This corner post of a wafer sorter's welded frame stands from 55 to 1,665 mm above the floor, and 40 mm wide rails meet its inner sides: those running forward at 55–95, 487–567, 647–727 and 1,625–1,665 mm, cross rails at 55–95, 527–567, 727–767 and 1,625–1,665 mm. Its outer end face takes M4 screws for panels at heights of 75 and 152 mm (20 mm from the rear face), for a window at 828, 1,028 and 1,228 mm (22 mm), and for a panel at 1,497, 1,517 and 1,642 mm (28 mm); its rear face takes M4 panel screws at 900 and 1,300 mm, 20 mm from the end face, and two door hinges with M4 screws at 155, 185, 437 and 467 mm, 22 mm from it. Someone may lean on it with 250 N, in a cleanroom; 40 a year.

Four rails arrive from each of two directions, so the post runs through in one length and the rails butt against it. That gives one straight edge over the whole height for the panels and the door. I use 40 × 40 × 3 mm S235 tube, sawn to 1,610 mm, welded, then drilled and powder coated.

The longest free length lies between the rails at 767 and 1,625 mm. A push of 250 N in its middle gives 250 N × 858 mm / 4 = 54 N m, or about 11 MPa on 4.8 cm³.

Fourteen M4 holes are tapped directly into the walls, eight in the end face and six in the rear face. A 3 mm wall holds four turns of that thread, so no nuts have to be fitted inside a closed tube. Drilling after welding keeps the holes in line with the panels, since the welds pull the post slightly.

The part in build123d (millimetres):

```python
"""Far rear post."""

from typing import NamedTuple
from build123d import *

TUBE, TUBE_WALL, TUBE_CORNER = 40, 3, 4.5
END = 788  # the frame's end faces
NEAR_Y, FAR_Y, LONG_Y = (-END, -END + TUBE), (END - TUBE, END), (-END + TUBE, END - TUBE)
REAR_X, MID_X, PORTAL_X, FRONT_X = (-658, -618), (-278, -238), (-106, -6), (290, 330)
REAR, WALL = REAR_X[0], PORTAL_X[1]  # the frame's rear face, and its port wall
WALL_RAIL_X, SILL_X = (WALL - TUBE, WALL), (WALL - 20, WALL)
BASE_Z = (55, 95)
WAIST_Z = (487, 567)
DECK_BEAM_Z = (727, 767)
SHELF_ARM_Z = (780, 820)
TOP_Z = (1625, 1665)
PORT_RAIL_Z = (215, 255)
SILL_Z = (780, 880)
HEADER_Z = (1370, 1410)
REAR_WAIST_Z = (527, WAIST_Z[1])
TRACK_BEAMS_AT, DECK_BEAM_AT = (-585, -305), -253
PLUG_WELD = 10
LEVELLER_LONG = 10
LEVEL_GAP = 2
PORT_RAIL_X = (WALL - LEVEL_GAP - TUBE, WALL - LEVEL_GAP)
SHEET = 1.5
SKIN = END + SHEET
FRONT = 455
SHELF_TOP, ROOF = SHELF_ARM_Z[1] + SHEET, TOP_Z[1]
PANE = 6
FAN_LEAD_AT = (-120, 703)
REAR_DOOR_Y = (-746, -22)
REAR_DOOR_DEEP = 18
REAR_DOORS_AT = (0, 768)
HINGES_AT = (170, 452)
HINGE_OUT = 5
HOOD_SHEET = 2
TUB_X = (REAR_X[1], WALL_RAIL_X[0])
CLAMP_SHEET = 3
GUARD_X = (4, 404)
GUARD_Z = (858, 1862)
GUARD_OPEN_Z = (906, 1814)
GUARD_PLATE = 5
GUARD_FOOT_AT = -771
GUARD_PITCH = 440
GUARD_FOOT_X = (WALL, GUARD_X[0])
GUARD_BOLTS_APART = 32
GUARD_RIB_Z = (GUARD_OPEN_Z[0] - 10.5, GUARD_OPEN_Z[0] - 10.5 + GUARD_PLATE)
UPRIGHT_Z = (515, 1658)
PORT_PITCH = 505
PORTS_AT = (-PORT_PITCH, 0, PORT_PITCH)
PORT_PLATE_X = (WALL, 4)
PORT_BOLTS_APART, PORT_BOLTS_AT = 400, (sum(PORT_RAIL_Z) / 2, 798)
BED_Z = (687, 702)
BED_PITCH = 420
TRACK_BEAM_TOP = BED_Z[0] - LEVEL_GAP
ALIGNER_AT = (-190, PORT_PITCH / 2)
MOUNTING_Y, MOUNTING_Z, MOUNTING_FACE = (-734, -34), (104, 518), MID_X[0] - 3
TIE_HOLE = 4.5
ADD, CUT = Mode.ADD, Mode.SUBTRACT
ON_BASE, FROM_TOP = (Align.CENTER, Align.CENTER, Align.MIN), (Align.CENTER, Align.CENTER, Align.MAX)
WAYS = {"+X": (1, 0, 0), "-X": (-1, 0, 0), "+Y": (0, 1, 0), "-Y": (0, -1, 0), "+Z": (0, 0, 1), "-Z": (0, 0, -1)}


def mid(span):
    return (span[0] + span[1]) / 2


def size(span):
    return span[1] - span[0]


def about(middle, length):
    return middle - length / 2, middle + length / 2


def grown(span, by):
    return span[0] - by, span[1] + by


def grid(us, vs):
    return [(u, v) for u in us for v in vs]


def row(middle, pitch, count):
    return [middle + pitch * (k - (count - 1) / 2) for k in range(count)]


def across(axis, level):
    """The sketch plane square to an axis. Its two coordinates are y, z for X; x, z for Y; x, y for Z."""
    return {"X": Plane.YZ.offset(level), "Y": Plane.XZ.offset(-level), "Z": Plane.XY.offset(level)}[axis]


def seat(point, way="+Z", along=None):
    """A place whose z points the given way, and whose x lies along the other."""
    return Plane(point, WAYS[along or ("+Y" if way[1] == "X" else "+X")], WAYS[way]).location


def push(sketch, axis, span, mode=ADD):
    """Extrudes a flat sketch along an axis, over the span."""
    extrude(across(axis, span[0]) * sketch, amount=size(span), dir=WAYS["+" + axis], mode=mode)


def slab(axis, span, us, vs, corner=0, mode=ADD, at=((0, 0),)):
    """A rectangle with round corners, or a pattern of them, extruded along the axis."""
    with BuildSketch(mode=Mode.PRIVATE) as sketch:
        with Locations(*[(mid(us) + u, mid(vs) + v) for u, v in at]):
            RectangleRounded(size(us), size(vs), corner) if corner else Rectangle(size(us), size(vs))
    push(sketch.sketch, axis, span, mode)


def tube(axis, span, us, vs):
    slab(axis, span, us, vs, TUBE_CORNER)
    slab(axis, span, grown(us, -TUBE_WALL), grown(vs, -TUBE_WALL), TUBE_CORNER - TUBE_WALL, CUT)


def tie_holes(seats, deep, apart=11, diameter=TIE_HOLE):
    """Two holes for each cable tie; the cable runs along its seat's x."""
    with Locations(*[at * Pos(0, y, 0) for at in seats for y in about(0, apart)]):
        Cylinder(diameter / 2, deep, align=FROM_TOP, mode=CUT)


CLEARANCE = {2: 2.4, 2.5: 2.9, 3: 3.4, 4: 4.5, 5: 5.5, 6: 6.6, 8: 9}
HEADS = {  # across, high, key
    "Cap": {2: (3.8, 2, 1.5), 2.5: (4.5, 2.5, 2), 3: (5.5, 3, 2.5), 4: (7, 4, 3), 5: (8.5, 5, 4), 6: (10, 6, 5), 8: (13, 8, 6)},
    "Button": {3: (5.7, 1.65, 2), 4: (7.6, 2.2, 2.5), 5: (9.5, 2.75, 3), 6: (10.5, 3.3, 4), 8: (14, 4.4, 5)},
    "Countersunk": {3: (6.72, 1.86, 2), 4: (8.96, 2.48, 2.5), 5: (11.2, 3.1, 3), 6: (13.44, 3.72, 4)},
    "Set": {3: (3, 0, 1.5), 4: (4, 0, 2), 5: (5, 0, 2.5)},
}
CLINCH_SHANK = 5.4


class Screws(NamedTuple):
    """A pattern of like screws. grip: what they pass before their thread; sunk: the counterbore; nuts: the sheet that carries clinch nuts."""
    head: str
    d: float
    length: float
    grip: float
    sunk: float
    nuts: float
    places: tuple

    def at(self, *frames):
        return self._replace(places=tuple(frame * place for frame in frames for place in self.places))

    def far(self):
        """The same pattern at the other end of the machine."""
        planes = [Plane(place) for place in self.places]
        return self._replace(places=tuple(Plane((p.origin.X, -p.origin.Y, p.origin.Z), z_dir=(p.z_dir.X, -p.z_dir.Y, p.z_dir.Z)).location for p in planes))


def screws(head, d, length, way, level, spots, grip, sunk=0, nuts=0):
    """Screws whose heads look the given way and bear at that level."""
    return Screws(head, d, length, grip, sunk, nuts, tuple(seat(across(way[1], level).from_local_coords(spot), way) for spot in spots))


def clear(*patterns):
    """Clearance holes, with their counterbores and countersinks."""
    for s in patterns:
        wide, high, _ = HEADS[s.head][s.d]
        with Locations(*s.places):
            Cylinder(CLEARANCE[s.d] / 2, s.length, align=FROM_TOP, mode=CUT)
            if s.sunk:
                Cylinder((wide + (1 if s.d > 3 else 0.5)) / 2, s.sunk, align=ON_BASE, mode=CUT)
            if s.head == "Countersunk":
                Cone(s.d / 2, wide / 2, high, align=FROM_TOP, mode=CUT)


def tap(*patterns, past=3):
    """Tapped holes through a wall, or the holes for its clinch nuts."""
    for s in patterns:
        with Locations(*[place * Pos(0, 0, -s.grip) for place in s.places]):
            Cylinder((CLINCH_SHANK if s.nuts else s.d) / 2, s.length - s.grip + past, align=FROM_TOP, mode=CUT)


HERE = Location()
PORTS = [Pos(0, y, 0) for y in PORTS_AT]
GUARD_SEATS = [HERE, Pos(0, 0, 2 * mid(GUARD_Z)) * Rot(180, 0, 0)]
REAR_DOOR_SEATS = [Pos(0, y, 0) for y in REAR_DOORS_AT]
HINGE_SEATS = [Pos(REAR - HINGE_OUT, REAR_DOOR_Y[1] + 1, z) for z in HINGES_AT]
DOOR_SWITCH_SEAT = Pos(REAR + REAR_DOOR_DEEP, REAR_DOOR_Y[0] + 80, REAR_WAIST_Z[0])
PANEL_SWITCH_IN, PANEL_SWITCH = 13.5, (20, 30, 20)  # from the panel to its interlock switch
PANEL_SWITCH_SEATS = [Pos(FRONT - SHEET - PANEL_SWITCH_IN, mid(NEAR_Y), SHELF_ARM_Z[0]) * Rot(0, 0, 180), *[Pos(REAR + PANEL_SWITCH_IN, y, DECK_BEAM_Z[0]) for y in (-215, 60)]]  # upper front, rear panels
TUB_SIDES = [HERE, Pos(2 * mid(TUB_X), 0, 0) * Rot(0, 0, 180)]
POST_TIES = [[seat((PORTAL_X[0] + 20, y, z), way, "+Z") for z in row(460, 137, 5)] for y, way in zip(LONG_Y, ("+Y", "-Y"))]
FAN_LEAD_TIES = [seat((x, LONG_Y[0], z), "+Y", "+Z") for x, z in ((mid(MID_X), 270), (mid(MID_X), 410), (FAN_LEAD_AT[0] - 75, mid(WAIST_Z)))]
PORT_RAIL_TIES = [seat((PORT_RAIL_X[0], y, mid(PORT_RAIL_Z)), "-X", "+Z") for y in (-655, ALIGNER_AT[1])]  # the upright's lead, the aligner's
MULLION_TIES = [seat((SILL_X[0], ALIGNER_AT[1], z), "-X", "+Z") for z in (mid(SILL_Z), 950, 1060, 1170)]


def end_screws(spots):
    return screws("Button", 4, 8, "-Y", -SKIN, spots, SHEET)


CHAMBER_PANEL_SCREWS = end_screws([*grid([-630], (1642, 1517, 1497)), (-122, 547), *grid((-309, -262), (536, 556))])
DECK_RAIL_SCREWS = end_screws(grid((-473, -392), [713]))
CABINET_PANEL_SCREWS = end_screws([*grid([mid(MID_X)], (mid(BASE_Z), 213, 355, 498)), *grid([mid(REAR_X)], (mid(BASE_Z), 152)), (-447, mid(BASE_Z))])
SHELF_PANEL_SCREWS = end_screws([*grid((267, mid(FRONT_X)), (536, 556)), (416, 790)])
TOE_PANEL_SCREWS = end_screws([*grid([mid(FRONT_X)], (mid(BASE_Z), 213, 355, 498)), *grid([120], (mid(BASE_Z), 498))])
POST_COVER_SCREWS = end_screws([(-69, 46), *grid((-84, -28), [1850])])
WINDOW_POST_SCREWS = screws("Button", 4, 12, "-Y", -SKIN - PANE, grid([-636], row(1028, 200, 3)), PANE + SHEET)
WINDOW_SILL_SCREWS = screws("Button", 4, 12, "-Y", -SKIN - PANE, grid((-499, -155), [679]), PANE + SHEET)
MOUNTING_SCREWS = screws("Button", 4, 8, "-X", MOUNTING_FACE, grid(grown(MOUNTING_Y, -30), grown(MOUNTING_Z, -16)), MID_X[0] - MOUNTING_FACE)
REAR_PANEL_SCREWS = screws("Button", 4, 8, "-X", REAR - SHEET, [*grid((mid(NEAR_Y), -11), (900, 1300)), *grid((-680, -100), (mid(REAR_WAIST_Z), mid(TOP_Z)))], SHEET)
HINGE_POST_SCREWS = screws("Countersunk", 4, 10, "-X", HINGE_OUT - 4, grid([19], about(0, 30)), 4)
DOOR_SWITCH_SCREWS = screws("Cap", 4, 25, "-Z", -20, grid([10], about(0, 36)), 20)
PANEL_SWITCH_SCREWS = screws("Cap", 4, 25, "-Z", -PANEL_SWITCH[2], grid([13], about(0, 20)), PANEL_SWITCH[2])
SHELF_SCREWS = screws("Button", 4, 8, "+X", WALL + SHEET, grid(row(0, 480, 4), [838]), SHEET)
SHELF_END_SCREWS = screws("Button", 4, 8, "+Z", SHELF_TOP, grid((60, 390), [mid(NEAR_Y)]), SHEET)
PANE_SCREWS = screws("Countersunk", 4, 12, "+X", 0, grid(about(0, 380), (866, 1380)), PANE)
FASCIA_SCREWS = screws("Button", 4, 8, "+X", WALL + SHEET, grid(row(0, 725, 3), (1401, mid(TOP_Z))), SHEET)
HOOD_SCREWS = screws("Button", 4, 8, "+Z", ROOF + HOOD_SHEET, grid((mid(REAR_X), mid(WALL_RAIL_X)), row(0, 660, 3)), HOOD_SHEET)
TUB_SCREWS = screws("Button", 4, 8, "+X", TUB_X[0] + SHEET, grid(about(0, 1360), [mid(TOP_Z)]), SHEET)
FILTER_CLAMP_SCREWS = screws("Button", 4, 10, "+X", TUB_X[0] + SHEET + CLAMP_SHEET, grid(row(0, 440, 3), [TOP_Z[0] + 12]), SHEET + CLAMP_SHEET)
LAMP_SCREWS = screws("Cap", 4, 10, "-X", WALL_RAIL_X[0] - 4, grid(about(-260, 780), [mid(HEADER_Z)]), 4)
GUARD_RIBS_AT = (mid(GUARD_RIB_Z), 2 * mid(GUARD_Z) - mid(GUARD_RIB_Z))
GUARD_POST_SCREWS = screws("Button", 8, 30, "+X", GUARD_FOOT_X[1] + GUARD_PLATE, grid([GUARD_FOOT_AT], [mid(GUARD_Z), *[z for rib in GUARD_RIBS_AT for z in about(rib, GUARD_BOLTS_APART)]]),
                           size(GUARD_FOOT_X) + GUARD_PLATE + TUBE_WALL)
UPRIGHT_SCREWS = screws("Button", 4, 8, "-Y", -SKIN - SHEET, grid([mid(PORTAL_X)], row(mid(UPRIGHT_Z), 510, 3)), 2 * SHEET)
PORT_SCREWS = screws("Cap", 6, 20, "+X", PORT_PLATE_X[1], grid(about(0, PORT_BOLTS_APART), PORT_BOLTS_AT[1:]), size(PORT_PLATE_X) + TUBE_WALL)
PORT_FOOT_SCREWS = screws("Cap", 6, 20, "+X", PORT_RAIL_X[1] + LEVELLER_LONG, grid(about(0, PORT_BOLTS_APART), PORT_BOLTS_AT[:1]), LEVELLER_LONG + TUBE_WALL)
ALIGNER = Pos(0, ALIGNER_AT[1], 0)
BED_SCREWS = screws("Cap", 6, 20, "+Z", TRACK_BEAM_TOP + LEVELLER_LONG, grid(TRACK_BEAMS_AT, row(0, BED_PITCH, 4)), LEVELLER_LONG + TUBE_WALL)
REAR_DECK_SCREWS = screws("Button", 4, 8, "+Z", DECK_BEAM_Z[1] + SHEET, grid([mid(REAR_X)], row(0, 440, 4)), SHEET)
FRONT_DECK_SCREWS = screws("Button", 4, 8, "+Z", DECK_BEAM_Z[1] + SHEET, grid([DECK_BEAM_AT], row(-55, 260, 6)), SHEET)
ALIGNER_SCREWS = screws("Cap", 4, 16, "-X", SILL_X[0] - 10, grid(about(0, 38), (1272, 1296)), 10)
END_WALL_SCREWS = [CHAMBER_PANEL_SCREWS, DECK_RAIL_SCREWS, CABINET_PANEL_SCREWS, SHELF_PANEL_SCREWS, TOE_PANEL_SCREWS, POST_COVER_SCREWS,
                   WINDOW_POST_SCREWS, WINDOW_SILL_SCREWS, REAR_PANEL_SCREWS, SHELF_END_SCREWS]
FRAME_SCREWS = [*END_WALL_SCREWS, *[s.far() for s in END_WALL_SCREWS], UPRIGHT_SCREWS,
                MOUNTING_SCREWS.at(*REAR_DOOR_SEATS), HINGE_POST_SCREWS.at(*HINGE_SEATS).at(*REAR_DOOR_SEATS), DOOR_SWITCH_SCREWS.at(DOOR_SWITCH_SEAT).at(*REAR_DOOR_SEATS),
                SHELF_SCREWS, PANE_SCREWS.at(*PORTS), FASCIA_SCREWS, HOOD_SCREWS, TUB_SCREWS.at(*TUB_SIDES), FILTER_CLAMP_SCREWS.at(*TUB_SIDES),
                PANEL_SWITCH_SCREWS.at(*PANEL_SWITCH_SEATS), LAMP_SCREWS, REAR_DECK_SCREWS, FRONT_DECK_SCREWS, ALIGNER_SCREWS.at(ALIGNER)]
BAR_SCREWS = [PORT_SCREWS.at(*PORTS), PORT_FOOT_SCREWS.at(*PORTS), BED_SCREWS, GUARD_POST_SCREWS.at(*GUARD_SEATS)]
PLUG_WELDS = [*[seat((WALL, *spot), "+X") for spot in grid(PORTS_AT, PORT_BOLTS_AT[1:]) + grid(about(0, 2 * GUARD_FOOT_AT), about(mid(GUARD_Z), GUARD_PITCH))],
              *[seat((PORT_RAIL_X[1], y, PORT_BOLTS_AT[0]), "+X") for y in PORTS_AT], *[Pos(*spot, TRACK_BEAM_TOP) for spot in grid(TRACK_BEAMS_AT, row(0, BED_PITCH, 3))]]


def pin_holes(seats, d, deep):
    with Locations(*seats):
        Cylinder(d / 2, deep, align=FROM_TOP, mode=CUT)


axis = "Z"
xs = REAR_X
ys = FAR_Y
zs = (BASE_Z[0], ROOF)

def mine(places, deep):
    return tuple(p for p in places if all(a < v < b for v, (a, b) in zip((p * Pos(0, 0, -deep - 1)).position, (xs, ys, zs))))

spans = dict(X=xs, Y=ys, Z=zs)
with BuildPart() as piece:
    tube(axis, spans.pop(axis), *spans.values())
    for s in FRAME_SCREWS:
        if places := mine(s.places, s.grip):
            tap(s._replace(places=places))
    for s in BAR_SCREWS:
        if places := mine(s.places, s.grip - TUBE_WALL):
            clear(s._replace(places=places))
            pin_holes(mine(PLUG_WELDS, 0), PLUG_WELD, TUBE_WALL)
    if places := mine([*POST_TIES[0], *POST_TIES[1], *FAN_LEAD_TIES, *PORT_RAIL_TIES, *MULLION_TIES], 0):
        tie_holes(places, TUBE_WALL)

result = piece.part
```
